Sixteen M4 screws hold equipment to the outside of a spraying drone's liquid tank, and its 3 mm polyethylene wall is too thin to hold a thread. This part gives each screw a hold.

- The wall has a plain 10 mm hole at each place, reached only from outside.
- A stainless M4 insert has to fit: 5 mm across and 8 mm long, with an 8 mm flange, 1 mm thick, on top.
- Screws reach up to 9 mm below the underside of the insert's flange.
- Nothing may leak, either round the part or past the screw.
- At the tank's mounts each one is pressed with about 100 N; elsewhere it holds a battery tray, pump and radar against vibration.
- The liquid is crop spray, from -20 to 50 °C.

At 2,000 machines a year, that makes 32,000.

The surest seal is a joint of one plastic, so the boss is HDPE like the tank and is spin-welded into the wall from outside. Its flange is an octagon, 15.2 mm across and 2 mm thick, whose flats take the welder's driver. It covers the edge of the hole and spreads the 100 N over the wall.

The plug below is 10 mm across at the flange, to fill the hole, tapers slightly for the mould and has a rounded tip to start it. It is 11 mm long and blind. The insert's bore is a little under the insert's 5 mm all the way, so that the knurl melts in. Below it a narrower room takes the screw's tip, and 2.5 mm of solid floor keeps the liquid in.

The mould's draft sets the bore's size. A bore of 4.9 mm at its narrow end would open to 5.07 mm at the mouth, so the upper 3.2 mm of the insert would be loose and the rest would bite by 0.05 mm a side at most. The bore is therefore 4.6 mm at its narrow end and 4.77 mm at the mouth, and the insert bites by 0.12 to 0.2 mm a side. The room below it narrows from 4.54 mm to 4.1 mm at its floor, so that it stays narrower than the bore and still clears the screw.

With 32,000 a year, injection moulding is the plain choice. The mould parts under the flange.

The model, in build123d:

```python
"""Tank boss."""

import math
from build123d import *

DRAFT = 1.0
BORE_DRAFT = 0.6
INSERT_LENGTH = {3: 5, 4: 8}
BOSS_D, BOSS_FLANGE_D, BOSS_FLANGE, BOSS_DEPTH = 10, 16, 2, 11


def slope(degrees):
    return math.tan(math.radians(degrees))


def both_sides(half):
    """A whole outline from its right half."""
    return [*half, *[(-x, y) for x, y in reversed(half)]]


def octagon(plan):
    side, front, rear, fore, aft = plan
    fore, aft = fore * math.sqrt(2), aft * math.sqrt(2)
    return both_sides([(fore - front, -front), (side, side - fore), (side, aft - side), (aft - rear, rear)])


def profile(points, r=0, z=0):
    face = Face(Wire.make_polygon([(x, y, z) for x, y in points]))
    return face.fillet_2d(r, face.vertices()) if r else face


def slab(points, z0, z1, r=0):
    return Solid.extrude(profile(points, r, z0), (0, 0, z1 - z0))


def boss(at, z0, z1, d, draft=DRAFT):
    """A drafted post or core pin from its root z0 to its tip z1, d across at the tip."""
    h = abs(z1 - z0)
    return Solid.make_cone(d / 2 + h * slope(draft), d / 2, h, Plane((*at, z0), x_dir=(0.8, 0.6, 0), z_dir=(0, 0, z1 - z0)))


CUT = Mode.SUBTRACT
O = (0, 0)

floor = BOSS_FLANGE - INSERT_LENGTH[4]
with BuildPart() as plug:
    add(slab(octagon((BOSS_FLANGE_D / 2 - 0.4,) * 5), 0, BOSS_FLANGE, 2))  # the flats take the welder's driver
    add(boss(O, 0, -BOSS_DEPTH, BOSS_D - 2 * BOSS_DEPTH * slope(BORE_DRAFT), BORE_DRAFT))
    fillet(faces().sort_by(Axis.Z)[0].edges(), 2)
    add([boss(O, BOSS_FLANGE, floor, 4.6, BORE_DRAFT), boss(O, floor, 2.5 - BOSS_DEPTH, 4.1, 5)], mode=CUT)  # even at its mouth the bore is under the insert's 5

result = plug.part
```
